Three of these posts hold a spring-applied brake together and set its air gap. Between the magnet pot's face and the end plate lie a 5.8 mm armature, a 6 mm friction disc and 0.3 mm of travel.

The posts stand on an 84 mm circle. In the pot, each place has an M4 thread with a 6 mm seat, 3 deep, at its mouth; an M4 screw comes through the end plate. The armature slides along the posts in open notches 8.5 wide, and they keep it from turning. Of 9 N m holding torque, half comes from the armature and half from the end plate, which is 36 N from each on every post.

The brake runs dry, in a closed housing. Yearly need is 9,000.

The length does the work: 0.3 + 5.8 + 6 = 12.1 mm. A part turned from free-cutting bar can be faced to that length accurately, and 9,000 a year suit a lathe with bar feed.

The outside is 8 mm, which leaves the armature 0.25 mm on each side in its notch. The bore is 4.2 for the M4 screw. A 5.95 mm pilot, 2.5 long, enters the 6 mm seat without reaching its floor, so that the shoulder seats on the pot's face and the length counts from there. At the shoulder the pilot has a relief, 0.5 wide and 0.2 deep. The seat's mouth has no chamfer, and there is only 0.025 mm between seat and pilot on each side. Without the relief, a tool radius of 0.2 mm in that corner can hold the shoulder 0.1 mm off the pot and widen the air gap from 0.3 to 0.4 mm. In the relief, the same radius ends at the pilot's own diameter, inside the seat's edge. The pilot also keeps the side load off the screw: under the relief it has 0.675 mm of wall, which the 72 N on a post shear with 7 MPa.

With the end plate's 36 N at 12.1 mm and the armature's at about 3.2 mm, the foot bends with 0.55 N m. In an 8 mm section with a 4.2 bore that is 12 MPa. The outer edges at both ends are chamfered 0.3.

CAD program (OpenSCAD, mm):

```openscad
// Brake spacer.

$fn = 96;

EDGE = 0.3;
AIR_GAP = 0.3;
ARMATURE_T = 5.8;
DISC_T = 6;
SPACER_D = 8;
SPACER_BORE = 4.2;
SPACER_L = AIR_GAP + ARMATURE_T + DISC_T;
SPACER_PILOT = [5.95, 2.5];
SPACER_RELIEF = [0.5, 0.2];  // width and depth, in the pilot at the shoulder

// From the pilot that stands it in the pot to the end that carries the end plate.
function spacer_contour() =
    let (pilot = SPACER_PILOT[0], length = SPACER_PILOT[1],
         wide = SPACER_RELIEF[0], deep = SPACER_RELIEF[1],
         rim = SPACER_D / 2)
    [
        [pilot / 2 - EDGE, -length],
        [pilot / 2, EDGE - length],
        [pilot / 2, -wide],
        [pilot / 2 - deep, -wide],
        [pilot / 2 - deep, 0],
        [rim, 0],
        [rim, SPACER_L - EDGE],
        [rim - EDGE, SPACER_L]
    ];

rotate_extrude()
    polygon(concat(
        [[SPACER_BORE / 2, -SPACER_PILOT[1]]],
        spacer_contour(),
        [[SPACER_BORE / 2, SPACER_L]]
    ));
```
